We need the connecting rod that rocks a toy dog's hind leg from an eccentric at its shoulder.

- Big end: runs on a nylon eccentric of 12.0 mm. Small end: runs on a nylon peg of 4.6 mm. Centres are 64.06 mm apart, both greased.
- Side room at both ends is 4.3 mm, between fixed faces. This holds within 12.5 mm of the big end's centre and 8 mm of the small end's.
- Between those, the room is 3.1 mm to each side of the ends' middle plane. Fixed bosses keep it within 3 mm above and below the centre line.
- Load: 76 N, push or pull, when a child forces a paw; in walking far less, about 1.4 cycles a second.
- It may be fitted either way round, on the left or right.
- 400,000 a year are required.

Pushing is the harder case: a slim plastic rod 64 mm long buckles before it crushes. Acetal is stiff for a plastic and slides well on nylon, and injection moulding allows an H section.

The rod is 4.5 mm deep, with 1.0 mm flanges and a 0.9 mm web. At the ends it is 4.0 mm wide, leaving 0.3 mm of side play. Where the neighbours allow, the flanges widen to 5.4 mm. There the weaker stiffness is about 26 mm⁴, but only over the middle 26 mm; toward the ends it falls to 11 mm⁴. Weighted by how far the rod bows at each point, that equals an even 22 mm⁴, and π² × 2,600 × 22/64² gives roughly 140 N, 1.8 times the load.

Each eye has 0.2 mm of play and a 1.3 mm wall. In a pull the small eye sees 76/(2 × 1.3 × 4) = 7 MPa.

The rod is symmetrical about its middle plane, so it has no wrong side and the mould can part in the web.

CAD program (OpenSCAD, mm):

```openscad
// Side link.

$fn = 96;

AXIS_Z = 53;
HIP_Y = 63;
SHOULDER = [0, AXIS_Z];
HIP = [HIP_Y, AXIS_Z];
THROW = 2.5;  // throw of the eccentrics
ARM = 14;  // lever of each leg: the legs swing 21 degrees
HIND_TRAIL = 2;
WALL = 1.0;
RIB = 0.9;
SLACK = 0.2;
ECCENTRIC = 12;
LINK_X = [11.65, 15.65];
LINK_DEPTH = 4.5;
LINK_EYE = 1.4;
LINK_PEG = 4.6;
LINK_BELLY = 5.4;  // an H section, wider between the eyes: it buckles at roughly 140 N, 1.8 times the load
LINK_TAPERS = [8, 18];

function polar(at, length, degrees) = at + length * [cos(degrees), sin(degrees)];

LINK_LENGTH = norm(polar(HIP, ARM, 90 + HIND_TRAIL) - SHOULDER);

eyes = [[0, ECCENTRIC], [LINK_LENGTH, LINK_PEG]];
half = (LINK_X[1] - LINK_X[0]) / 2;
near = LINK_TAPERS[0];
far = LINK_TAPERS[1];
start = (ECCENTRIC + LINK_DEPTH) / 2;
end = LINK_LENGTH - (LINK_PEG + LINK_DEPTH) / 2;

module outline() {
    difference() {
        union() {
            translate([0, -LINK_DEPTH / 2])
                square([LINK_LENGTH, LINK_DEPTH]);
            for (eye = eyes)
                translate([eye[0], 0])
                    circle(eye[1] / 2 + LINK_EYE);
        }
        for (eye = eyes)
            translate([eye[0], 0])
                circle((eye[1] + SLACK) / 2);
    }
}

// Side view, thicker between the eyes
module belly() {
    top = [
        [-ECCENTRIC, half],
        [near + 2 * THROW, half],
        [far + THROW, LINK_BELLY / 2],
        [LINK_LENGTH - far, LINK_BELLY / 2],
        [LINK_LENGTH - near, half],
        [LINK_LENGTH + LINK_PEG, half]
    ];
    bottom = [for (i = [len(top) - 1 : -1 : 0]) [top[i][0], -top[i][1]]];
    polygon(concat(top, bottom));
}

module slot() {
    r = LINK_DEPTH / 2 - WALL;
    hull()
        for (x = [start + r, end - r])
            translate([x, 0])
                circle(r);
}

difference() {
    intersection() {
        linear_extrude(2 * LINK_BELLY, center = true)
            outline();
        rotate([90, 0, 0])
            linear_extrude(2 * ECCENTRIC, center = true)
                belly();
    }
    // Pockets on both sides of the rib
    for (side = [0, 1])
        mirror([0, 0, side])
            translate([0, 0, RIB / 2])
                linear_extrude(LINK_BELLY)
                    slot();
}
```
